Wheel axle for a six-wheeled robot that works in mud and rain; 180 a year. Positions are in mm from the vehicle's middle plane, outward.

- 125 to 169: two driving hubs, each 22 long, bore 30, with two opposite 8 mm keyways. They must be kept from sliding inward. The hull's wall is at 117.
- 169 to 185 and 207 to 223: roller bearings, 30 × 62 × 16.
- 226 to 233: lip seal for a 35 mm shaft.
- 237 to 282: wheel hub, bore 30, two opposite 8 mm keyways, clamped by an end cap with an M12 screw.
- Worst drive load: 260 N m from a chain on a sprocket of 40.7 mm pitch radius, centred at 129.5.
- Wheel load: 1.9 kN at 270.

The chain sets the strength: 260 N m / 40.7 mm = 6.4 kN, overhung from the inner bearing. At the end of the inner keyseats, 37.5 mm away, that bends the shaft with 240 N m. Two 4 mm deep seats leave a section modulus of about 1,900 mm³, so the bending stress is about 125 MPa, with about 65 MPa of shear from the torque, before notch effects. 42CrMo4 has ample reserve for shocks.

It is turned from bar, with both bearing seats in one chucking so that they run true. They are 30.02 mm for a press fit; the hub seats are 29.96, so hubs slide on. A 35 mm collar from 223 to 237 does three jobs: the outer bearing stops on one face, the wheel hub on the other, and the seal runs between. Turning alone won't do for the seal: its spiral would pump water past the lip, and mud would soon groove the soft steel. So the collar is induction-hardened to about 55 HRC before the bearing seats are finished, then plunge-ground to Ra 0.2 to 0.8 µm. One pair of 40 mm keyseats serves both driving hubs, and a circlip groove at 125 holds them. The axle ends at 280, 2 mm inside the wheel hub, so the cap clamps the hub and not the shaft.

The part in FreeCAD (millimetres):

```python
"""Axle."""

import math
import FreeCAD as App
import Part
from FreeCAD import Vector

RUN_FIT = 0.04
SEAT_FIT = 0.02
PITCH = {3: 0.5, 4: 0.7, 5: 0.8, 6: 1, 8: 1.25, 10: 1.5, 12: 1.75}
CIRCLIP = {8: (7.6, 0.8), 12: (11.5, 1), 15: (14.3, 1), 20: (19, 1.2), 25: (23.9, 1.2), 30: (28.6, 1.5), 55: (52, 2), 58: (55, 2)}  # DIN 471: groove, thickness
KEY = {4: (4, 2.5, 1.8), 5: (5, 3, 2.3), 6: (6, 3.5, 2.8), 8: (7, 4, 3.3)}  # DIN 6885 by width: height, depth in shaft, depth in hub

SPROCKET_LONG = 22
INNER_ROW = 125  # sprockets, from the hull's middle
OUTER_ROW = INNER_ROW + SPROCKET_LONG
AXLE_D, AXLE_BEARING = 30, (30, 62, 16)  # NJ206: the drive puts about 15 kN on the inner one
INNER_BEARING = OUTER_ROW + SPROCKET_LONG
OUTER_BEARING = 207
HUB_START = 237
HUB_END = 282
CAP_END = 300
SPROCKET_KEY = (8, 40)
HUB_KEY = (8, 32)
HUB_KEY_Z = 259
HUB_SCREW = (12, 30, CAP_END - 12)  # diameter, length, z under the head


def tap(screw, top):
    """A blind tapped hole down from top, for a screw along the axis."""
    d, length, head_z = screw
    pitch = PITCH[d]
    depth = math.ceil(length - (head_z - top) + 1.5 * pitch)
    thread = Part.makeCylinder(d / 2, depth, Vector(0, 0, top - depth))
    drill_depth = depth + 2 * pitch
    drill = Part.makeCylinder((d - pitch) / 2, drill_depth, Vector(0, 0, top - drill_depth))
    return thread.fuse(drill).removeSplitter()


def turned(*profile):
    """The body of a turned piece: corners (diameter, z) of its half section."""
    points = [Vector(d / 2, 0, z) for d, z in profile]
    section = Part.Face(Part.makePolygon(points + points[:1]))
    return section.revolve(Vector(0, 0, 0), Vector(0, 0, 1), 360)


def keyseat(shaft, z, key, way):
    width, length = key
    x = way * (shaft / 2 - KEY[width][1])
    r, half = width / 2, (length - width) / 2
    a, b = Vector(x, -r, z - half), Vector(x, r, z - half)
    c, d = Vector(x, r, z + half), Vector(x, -r, z + half)
    seat = Part.Wire([
        Part.Arc(a, Vector(x, 0, z - length / 2), b).toShape(),
        Part.LineSegment(b, c).toShape(),
        Part.Arc(c, Vector(x, 0, z + length / 2), d).toShape(),
        Part.LineSegment(d, a).toShape(),
    ])
    return Part.Face(seat).extrude(Vector(way * width, 0, 0))


def groove(shaft, z, way):
    """Corners of a circlip's groove that bears at z and widens toward way, in rising order."""
    floor, thick = CIRCLIP[round(shaft)]
    low, high = sorted((z, z + way * (thick + 0.1)))
    return [(shaft, low), (floor, low), (floor, high), (shaft, high)]


def make_axle():
    start, collar, end, seat = INNER_ROW - 4.5, OUTER_BEARING + AXLE_BEARING[2], HUB_END - 2, AXLE_D - RUN_FIT
    chamfer = 1
    axle = turned(
        (0, start),
        (seat - 2 * chamfer, start),
        (seat, start + chamfer),
        *groove(seat, INNER_ROW, -1),
        (seat, INNER_BEARING),
        (AXLE_D + SEAT_FIT, INNER_BEARING + 0.5),
        (AXLE_D + SEAT_FIT, collar),
        (35, collar),
        (35, HUB_START - chamfer),
        (35 - 2 * chamfer, HUB_START),
        (seat, HUB_START),
        (seat, end - chamfer),
        (seat - 2 * chamfer, end),
        (0, end),
    )
    axle = axle.cut(tap(HUB_SCREW, end))
    for way in (1, -1):
        axle = axle.cut(keyseat(AXLE_D, OUTER_ROW, SPROCKET_KEY, way))
        axle = axle.cut(keyseat(AXLE_D, HUB_KEY_Z, HUB_KEY, way))
    return axle.removeSplitter()


result = make_axle()
Part.show(result)
```
